- Connects the rod of an electric actuator to the flap or chute that it moves.
- Rod: stainless tube, 28.6 mm outside and 23.6 mm inside. Its front end is the datum.
- Inside the rod, the tip of the drive screw comes within 22.5 mm of the datum.
- Clevis pin: 12.7 mm, across the axis, 11 mm ahead of the datum.
- Fork: 30 mm clear between the ears, 20 mm deep from the pin, ear ends rounded to 15 mm.
- Load: 6,100 N along the axis, push and pull, when the flap jams. No side load.
- Fitted last, with the rod already in its seals. The pin hole must then be parallel to that of the rear eye, and stay so.
- Water must not enter the rod, even under pressure washing.
- Temperature −30 to +70 °C.
- 20,000 pieces a year.

The angle of the pin hole decides the joint. A thread would tighten at a chance angle, so the eye has a plain 23.54 mm spigot that can be turned in the rod before the tube is formed onto it.

A round groove, 0.9 mm deep, takes a bead rolled in the tube. In pull it bears 6,100 N on about 62 mm², or 98 MPa, and this joint still needs a pull test. Four dimples take stakes that stop rotation. In push, the shoulder sits on the tube's end. Behind the dimples, a groove holds a 21 x 1.5 mm O-ring. The spigot is 20 mm long and stays 2.5 mm clear of the screw.

The head is as thick as the rod, 28.6 mm, so it fills the fork with 0.7 mm each side and has no step for the ears to hit. Beside the 13 mm hole, 284 mm² of steel carries 21 MPa. With its edge rounded to 1 mm, the end swings within 17.7 mm of the pin.

It is turned from C45 bar, cross drilled and reamed, and coated with black zinc flake.

The model, in CadQuery:

```python
"""Front eye."""

import cadquery as cq

EDGE = 0.3  # broken edges of turned pieces
ROD_D = 28.6
ROD_BORE = 23.6
PIN_D, EYE_L, EYE_HOLE = 13, 22, 11
FRONT_EYE = [(ROD_BORE - 0.06, -20, 0), (ROD_D, 0, EYE_L, 1)]
BEAD_AT = -4.5
BEAD_R = 2.5
BEAD_DEPTH = 0.9
STAKE_AT = -11
EYE_GROOVE, DIMPLE_D, DIMPLE_DEPTH = (21.3, -17.5, -15.4), 2.5, 1.5  # the stakes enter four dimples

(spigot_d, bottom, _), (head_d, shoulder, top, radius) = FRONT_EYE
groove_d, groove_start, groove_end = EYE_GROOVE
spigot_r, head_r, groove_r = spigot_d / 2, head_d / 2, groove_d / 2

part = (
    cq.Workplane("XZ")
    .polyline([
        (0, bottom),
        (spigot_r - EDGE, bottom),
        (spigot_r, bottom + EDGE),
        (spigot_r, groove_start),
        (groove_r, groove_start),
        (groove_r, groove_end),
        (spigot_r, groove_end),
        (spigot_r, shoulder),
        (head_r - EDGE, shoulder),
        (head_r, shoulder + EDGE),
        (head_r, top),
        (0, top),
    ])
    .close()
    .revolve(360, (0, 0, 0), (0, 1, 0))
    .edges(">Z")
    .fillet(radius)
)

dimple = (
    cq.Workplane("XZ")
    .polyline([
        (spigot_r - DIMPLE_DEPTH, STAKE_AT),
        (spigot_r - DIMPLE_DEPTH / 2, STAKE_AT + DIMPLE_D / 2),
        (spigot_r, STAKE_AT + DIMPLE_D / 2),
        (spigot_r, STAKE_AT),
    ])
    .close()
    .revolve(360, (0, STAKE_AT, 0), (1, STAKE_AT, 0))
)
for turn in range(0, 360, 90):
    part = part.cut(dimple.rotate((0, 0, 0), (0, 0, 1), turn))

bead = (
    cq.Workplane("XZ")
    .moveTo(ROD_BORE / 2 + BEAD_R - BEAD_DEPTH, BEAD_AT)
    .circle(BEAD_R)
    .revolve(360, (0, 0, 0), (0, 1, 0))
)
pin_hole = cq.Workplane("YZ").moveTo(0, EYE_HOLE).circle(PIN_D / 2).extrude(ROD_D, both=True)

result = part.cut(bead).cut(pin_hole)
```
